Inside a small robot's head one piece carries the face's drives and the skull, and nods on the neck. Coordinates in mm: x left, y back, z above the floor.

- Nod axis: along x at y −5, z 1092, ±25°. Servo horn (20 across, four M3 on a 14 circle) faces left at x 26; a 624 bearing's inner face lies at x −29.5. Stall 2.4 N m.
- The servo's cradle below reaches 39 behind the axis and 14 above it, its corners chamfered 3.
- Three micro servos (23 × 12 case), horn centres: (−38, −19, 1181) facing right, (3, 25, 1159) and (41, 10, 1140) facing left.
- Jaw's second pivot: M4 screw at (−41, 10, 1140).
- Eye axle: 3 diameter, 26 long, with a knurl that holds it in the right ear of its post, on x at (0, −55, 1153). Eye carrier's tongues begin at x ±7.8; a 6 wide lid rocker turns between them.
- Skull screws: x ±57, y 39 and x 0, y 69, all at z 1135.
- Extension leads of these three servos and of a fourth on the eye carrier go down to the neck through the deck at x −22, y 40; each ends in a three-pin JST PH plug.
- Head 0.8 kg; 30 a year.

Everything stands on a flat deck 4 thick, with its underside 31 above the nod axis. At 25° the cradle's rear corner rises to about 28, so some 3 remains.

Two arms, 7 thick, reach down to horn and bearing, so the servo's shaft is not bent by the head. At stall each horn screw takes 2.4 / (4 × 0.007) = 86 N, in close holes. A rim on the left arm meets the horn's edge and centres the frame.

Each micro servo has a wall 6 thick with a pocket open at the top. The servo slides in from above, its lead stays behind the wall, and both lugs get their screws. The eyes' post is 15 wide, with a 6.6 slot for the lid rocker. Three short arms rise to the skull's screws.

It is printed upright in PETG. The bearing's bore is reamed and the horn's holes drilled in one jig, because both must share an axis.

The part in CadQuery (millimetres):

```python
"""Head frame. A deck on a fork, with a wall for each of three face servos, the eyes' post and three arms for the skull."""

import math
import cadquery as cq


def polar(r, angle):
    return r * math.cos(math.radians(angle)), r * math.sin(math.radians(angle))


PRESS = 0.04
SLIP = 0.1
POCKET = 0.3
PLAY = 0.3
LEAD_IN = 0.4

# Micro servo, about its shaft: the case runs from -near to far, its lugs bear at seat
MICRO_NEAR, MICRO_FAR, MICRO_WIDTH, MICRO_SEAT = 6, 17, 12, -14.5
MICRO_HOLES, MICRO_PILOT = [(-8.5, 0), (19.5, 0)], 1.7
SHELF = 6  # under the lugs of a micro servo
DISC_HORN = (20, 3)  # 25-tooth disc horn, four M3 on a 14 circle
CRANK = 15
HORN_STOP = (3, 50)  # a rim on each fork that meets its horn's edge: how wide, and degrees to each side
NECK_PITCH = (0, -5, 1092)
NECK_SPAN = 55.5
NECK_ARM = 7
NECK_R = 13
NECK_HORN = 26
EYE = (0, -55, 1153)
DECK, OUTRIGGER_Y, OUTRIGGER_X = (1123, 1127), (33, 45), 57
SKULL_PILOT = 2.3
JAW = (0, 10, 1140)
JAW_X = 41
EYE_AXLE = (3, 26)
TILT_PIN = (-38, 20.75, 0)
TILT_LINK = 28
LID_LINK = 80
LID_CRANK = 55
LID_PIN = (3, *polar(20, 65))
TILT_SERVO = (TILT_PIN[0], EYE[1] + TILT_PIN[1] + CRANK, EYE[2] + TILT_LINK)
LID_SERVO = (LID_PIN[0], EYE[1] + LID_PIN[1] + LID_LINK - polar(CRANK, LID_CRANK)[0], EYE[2] + LID_PIN[2] - polar(CRANK, LID_CRANK)[1])
JAW_SERVO = (JAW_X, *JAW[1:])

thick = DECK[1] - DECK[0]
far, side = NECK_HORN - NECK_SPAN, OUTRIGGER_X


def neck_arm(x, width=18):
    """One side of the fork, from x to x + NECK_ARM."""
    _, y, z = NECK_PITCH
    return (
        cq.Workplane("YZ", origin=(x, 0, 0))
        .polyline([(y - width, DECK[0]), (y - NECK_R, z - NECK_R), (y + NECK_R, z - NECK_R), (y + width, DECK[0])])
        .close()
        .extrude(NECK_ARM)
        .edges("|X and <Z")
        .fillet(NECK_R - 1)
    )


def horn_stop():
    """The fork slides on until this rim meets the horn's edge, which centres it."""
    (d, high), (wide, spread) = DISC_HORN, HORN_STOP
    r0, r1, low = (d + SLIP) / 2, d / 2 + wide, 1 - high
    x, y, z = NECK_HORN, *NECK_PITCH[1:]
    return (
        cq.Workplane("XZ", origin=(x, y, z))
        .polyline([(1, r0 - 2), (0, r0 - 2), (0, r0), (low + LEAD_IN, r0), (low, r0 + LEAD_IN), (low, r1), (1, r1)])
        .close()
        .revolve(2 * spread, (0, 0, 0), (1, 0, 0))
        .rotate((x, y, z), (x + 1, y, z), -spread)
    )


def open_shelf(place, out):
    """A micro servo slides into this from above, so that its lead stays behind the shelf and both lugs have their screws.
    Its shaft points along x, to the side that out gives."""
    x, y, z = place
    face = cq.Workplane("YZ", origin=(x + out * MICRO_SEAT, y, z))
    half = MICRO_WIDTH / 2
    near, end = -MICRO_NEAR - POCKET, MICRO_FAR + POCKET
    shelf = (
        face.polyline([
            (-11, DECK[1] - z), (22.5, DECK[1] - z), (22.5, half),
            (end + LEAD_IN, half), (end + LEAD_IN, half - 1), (end, half - 1), (end, -half - POCKET),
            (near, -half - POCKET), (near, half - 1), (near - LEAD_IN, half - 1), (near - LEAD_IN, half),
            (-11, half),
        ])
        .close()
        .pushPoints(MICRO_HOLES)
        .circle(MICRO_PILOT / 2)
        .extrude(-out * SHELF)
    )
    length, width = end - near, MICRO_WIDTH + 2 * POCKET
    lead_in = (
        cq.Workplane("YZ", origin=(x + out * MICRO_SEAT, y + (near + end) / 2, z))
        .rect(length + 2 * LEAD_IN, width + 2 * LEAD_IN)
        .workplane(offset=-out * LEAD_IN)
        .rect(length, width)
        .loft(ruled=True)
    )
    return shelf.cut(lead_in)


# Deck and fork
frame = (
    cq.Workplane("XY", origin=(0, 0, DECK[0]))
    .polyline([(-8, -60), (8, -60), (8, -33), (38, -28), (38, 48), (8, 62), (-8, 62), (-40, 48), (-40, -30), (-8, -33)])
    .close()
    .extrude(thick)
)
frame = frame.edges("|Z").filter(lambda e: e.Center().y < -32).fillet(3)
frame = frame.edges("|Z").filter(lambda e: -31 < e.Center().y < -27).fillet(5)
frame = frame.union(neck_arm(NECK_HORN)).union(neck_arm(far - NECK_ARM)).union(horn_stop())

# Arms for the skull
deep = OUTRIGGER_Y[1] - OUTRIGGER_Y[0]
frame = frame.union(
    cq.Workplane("XY", origin=(0, sum(OUTRIGGER_Y) / 2, DECK[0])).rect(2 * (side - 5), deep).extrude(thick)
)
for s in (1, -1):
    frame = frame.union(
        cq.Workplane("XZ", origin=(0, OUTRIGGER_Y[1], 0))
        .polyline([(s * (side - 18), DECK[0]), (s * (side - 5), DECK[0]), (s * side, 1130), (s * side, 1141), (s * (side - 14), 1141)])
        .close()
        .extrude(deep)
    )
frame = frame.union(
    cq.Workplane("YZ", origin=(-6, 0, 0))
    .polyline([(50, DECK[0]), (62, DECK[0]), (68.8, 1130), (68.8, 1141), (55, 1141)])
    .close()
    .extrude(12)
)

# The eyes' post
post = (
    cq.Workplane("XY")
    .box(15, 9, EYE[2] + 4.5 - DECK[1], centered=(True, True, False))
    .edges("|X and >Z")
    .fillet(4.4)
    .translate((0, EYE[1], DECK[1]))
    .cut(cq.Workplane("XY", origin=(0, EYE[1], EYE[2] - 8)).rect(2 * (3 + PLAY), 10).extrude(13))
    .cut(cq.Workplane("YZ", origin=EYE).circle((EYE_AXLE[0] + SLIP) / 2).extrude(8, both=True))
)
frame = frame.union(post)

# Walls for the servos
for place, out in ((TILT_SERVO, -1), (LID_SERVO, 1), (JAW_SERVO, 1)):
    frame = frame.union(open_shelf(place, out))

# The jaw's idler: a boss that meets the bearing's inner ring only, and the nut's trap behind it
idler = (
    cq.Workplane("XY")
    .box(8, 16, JAW[2] + 8 - DECK[0], centered=(False, True, False))
    .edges("|X and >Z")
    .fillet(4)
    .translate((1 - JAW_X, JAW[1], DECK[0]))
)
boss = (
    cq.Workplane("YZ", origin=(-JAW_X, *JAW[1:]))
    .circle(6.9 / 2 + 0.1)
    .extrude(1.5)
    .faces("<X")
    .edges()
    .chamfer(0.3)
)
frame = (
    frame.union(idler)
    .union(boss)
    .cut(cq.Workplane("YZ", origin=(-JAW_X - 1, *JAW[1:])).circle(4.4 / 2).extrude(11))
    .cut(cq.Workplane("YZ", origin=(-JAW_X + 3.5, *JAW[1:])).polygon(6, 2 * (7 + POCKET) / math.sqrt(3)).extrude(6.5))
)

frame = frame.cut(cq.Workplane("XY", origin=(-22, 40, DECK[0])).circle(6).extrude(thick))

# Horn screws: fitted ones have close holes, and carry torque in shear
horn_side = cq.Workplane("YZ", origin=(NECK_HORN + NECK_ARM, *NECK_PITCH[1:]))
frame = (
    frame.copyWorkplane(horn_side)
    .polarArray(7, 45, 360, 4)
    .cboreHole(3 + SLIP, 5.6 + 0.8, NECK_ARM - 5, NECK_ARM)
)
frame = frame.copyWorkplane(horn_side).hole(4, NECK_ARM)

# Reamed right through: the horn places the fork, and this bearing has no shoulder, but is pressed in flush, before the frame goes on the neck. Its screw keeps it in.
bore = 13 - PRESS
frame = (
    frame.copyWorkplane(cq.Workplane("YZ", origin=(far, *NECK_PITCH[1:])))
    .cskHole(bore, bore + 2 * LEAD_IN, 90, NECK_ARM)
)

# Pilot holes for the skull's screws
for s in (1, -1):
    frame = frame.cut(cq.Workplane("YZ", origin=(s * side, 39, 1135)).circle(SKULL_PILOT / 2).extrude(-s * 9))
frame = frame.cut(cq.Workplane("XZ", origin=(0, 68.8, 1135)).circle(SKULL_PILOT / 2).extrude(9.8))

result = frame
```
